At each end of a stator tooth, something must keep the coil off the iron and hold its turns in place. One design serves both ends of all twelve teeth.

Radii are from the motor's axis, heights from the end of the iron.

- Tooth: 11 mm wide, slot floor at radius 52 mm. The yoke behind has a 3 x 2 mm hole at radius 54.2 mm, long side across the tooth.
- Slot liners, 0.5 mm thick with 0.1 mm of play, stand 2.5 mm out of the iron on both sides of the tooth.
- Coil: 33 turns of 1.06 mm wire between radii 43.4 and 51.4 mm, wound under tension.
- At the rear, a circuit board rests at height 12.5 mm. Two 1.5 mm terminal pins stand 5.5 mm either side of the middle at radius 53.3 mm, and at one tooth a locating pin stands between them. Each pin is held over 4 mm by a knurled foot, and potting resin later buries it.
- Rotor: radius 40.5 mm.
- Winding at about 120 °C, class F.
- 480,000 a year.

The part needs thin walls, stiffness under wire tension and strength at 120 °C. PPS with 40% glass gives these and moulds accurately.

A saddle 12.2 mm wide carries the wire level with the slot liners, and its 2.3 mm top radii spare the enamel. Two cheeks, 1.5 mm thick and 12.5 mm high, hold the turns between them and form the seat for the board. A window cored through the saddle avoids a thick lump that would sink.

The 2.8 mm foot covers tooth and yoke but leaves the slots free, so the liners' 2.5 mm ends stand beside it without touching the saddle's overhang. A 2.9 x 1.9 mm peg enters the yoke.

Three posts at the outer cheek have holes 0.015 mm under pin size, for a press fit. A moulded hole varies by more than that, so it is the pins' knurled feet that grip, and then the potting holds them. The terminal posts stop at 9 mm, which leaves 3.5 mm below the board for wrapping the wire. Notches lead it there. At the front the posts stay empty, which saves a second mould.

The part in build123d (millimetres):

```python
"""End insulator. A saddle with a window between two cheeks, on a foot with a peg in the yoke. At the rear, its three posts take the terminal and index pins."""

import math
from build123d import *

DRAFT = 1
CORE_DRAFT = 3
TOOTH_W = 11
TOOTH_FOOT = 42.8
SLOT_FLOOR = 52
PEG_AT, PEG_L, PEG_W = 54.2, 3, 2              # short and well behind the tooth's root, where the flux has parted; the liners' cuffs keep the insulator square
LINER_T = 0.5
LINER_BEND_R = 0.2
LINER_PLAY = 0.1
REBATE = 2.8
COIL_IN, COIL_OUT = TOOTH_FOOT + 0.6, SLOT_FLOOR - LINER_T - LINER_PLAY
SADDLE_W, SADDLE_H, SADDLE_R, CHEEK_T, CHEEK_H = TOOTH_W + 2 * (LINER_T + LINER_PLAY), 5.2, 2.3, 1.5, 12.5
WIRE_D = 1.06
PIN_AT = (5.5, 53.3)
PIN_D = 1.5
PIN_DEEP = 4
PIN_PRESS = 0.015
PIN_POST_D = 3.5
PIN_POST_H = 9
UP, DOWN = (0, 0, 1), (0, 0, -1)
HANGING = (Align.CENTER, Align.CENTER, Align.MAX)


def slope(length, degrees):
    return length * math.tan(math.radians(degrees))


def both_sides(x, y):
    return [(-x, y), (x, y)]


def figure(corners, plane=Plane.XY):
    """A closed figure through corners (x, y), or (x, y, radius) where they are rounded."""
    with BuildSketch(plane) as sketch:
        Polygon(*[c[:2] for c in corners], align=None)
        for x, y, radius in (c for c in corners if len(c) == 3):
            fillet(sketch.vertices().sort_by_distance((x, y, 0))[0], radius)
    return sketch.sketch


def mirrored(corners):
    return [(-x, *rest) for x, *rest in reversed(corners)]


CHEEKS = ((25, COIL_OUT + CHEEK_T / 2), (19, COIL_IN - CHEEK_T / 2))     # width and place of the outer and the inner cheek
FOOT_R = 55.4
TERMINALS = both_sides(*PIN_AT)                # start and finish
INDEX_AT = (0, PIN_AT[1])
POSTS = [*((at, PIN_POST_H) for at in TERMINALS), (INDEX_AT, CHEEK_H)]


def insulator_foot():
    """It covers tooth and yoke, and leaves the slots to the liners' cuffs."""
    x, wing, nose = TOOTH_W / 2, CHEEKS[0][0] / 2, COIL_IN - CHEEK_T
    side = [(x, nose), (x, SLOT_FLOOR, LINER_BEND_R + LINER_T), (wing, SLOT_FLOOR), (wing, FOOT_R)]
    outline = figure(side + mirrored(side))
    with BuildSketch() as sketch:
        add(outline)
        Circle(FOOT_R, mode=Mode.INTERSECT)
    return sketch.sketch


middle, gap, x = (COIL_IN + COIL_OUT) / 2, COIL_OUT - COIL_IN, SADDLE_W / 2
with BuildPart() as insulator:
    extrude(insulator_foot(), REBATE, dir=UP)
    draft(insulator.faces().sort_by(Axis.Z)[1:-1], Plane.XY.offset(REBATE), -DRAFT)
    extrude(figure([(-x, REBATE), (x, REBATE), (x - 0.05, SADDLE_H, SADDLE_R), (0.05 - x, SADDLE_H, SADDLE_R)], Plane.XZ.offset(-middle)), gap / 2 + 0.5, both=True)
    for width, at in CHEEKS:
        with BuildSketch(Plane.XY.offset(REBATE)):
            with Locations((0, at)):
                RectangleRounded(width, CHEEK_T, 0.5)
        extrude(amount=CHEEK_H - REBATE, taper=DRAFT)
    for at, height in POSTS:
        with Locations((*at, height)):
            Cone(PIN_POST_D / 2, PIN_POST_D / 2 - slope(height - REBATE, DRAFT), height - REBATE, align=HANGING)
            Cylinder((PIN_D - PIN_PRESS) / 2, PIN_DEEP, align=HANGING, mode=Mode.SUBTRACT)
    # Notches that lead the wire to the pins
    with BuildSketch(Plane.XY.offset(PIN_POST_H)):
        with Locations(*TERMINALS):
            Rectangle(PIN_D + 2 * WIRE_D + 0.6, 6)
    extrude(amount=CHEEK_H - PIN_POST_H, taper=-DRAFT, mode=Mode.SUBTRACT)
    with BuildSketch():
        with Locations((0, middle)):
            RectangleRounded(6.5, gap - 2.5, 1)
    extrude(amount=SADDLE_H, taper=-2, mode=Mode.SUBTRACT)
    with BuildSketch():
        with Locations((0, PEG_AT)):
            SlotOverall(PEG_L - 0.1, PEG_W - 0.1)
    extrude(amount=2.5, dir=DOWN, taper=CORE_DRAFT)

result = insulator.part
```
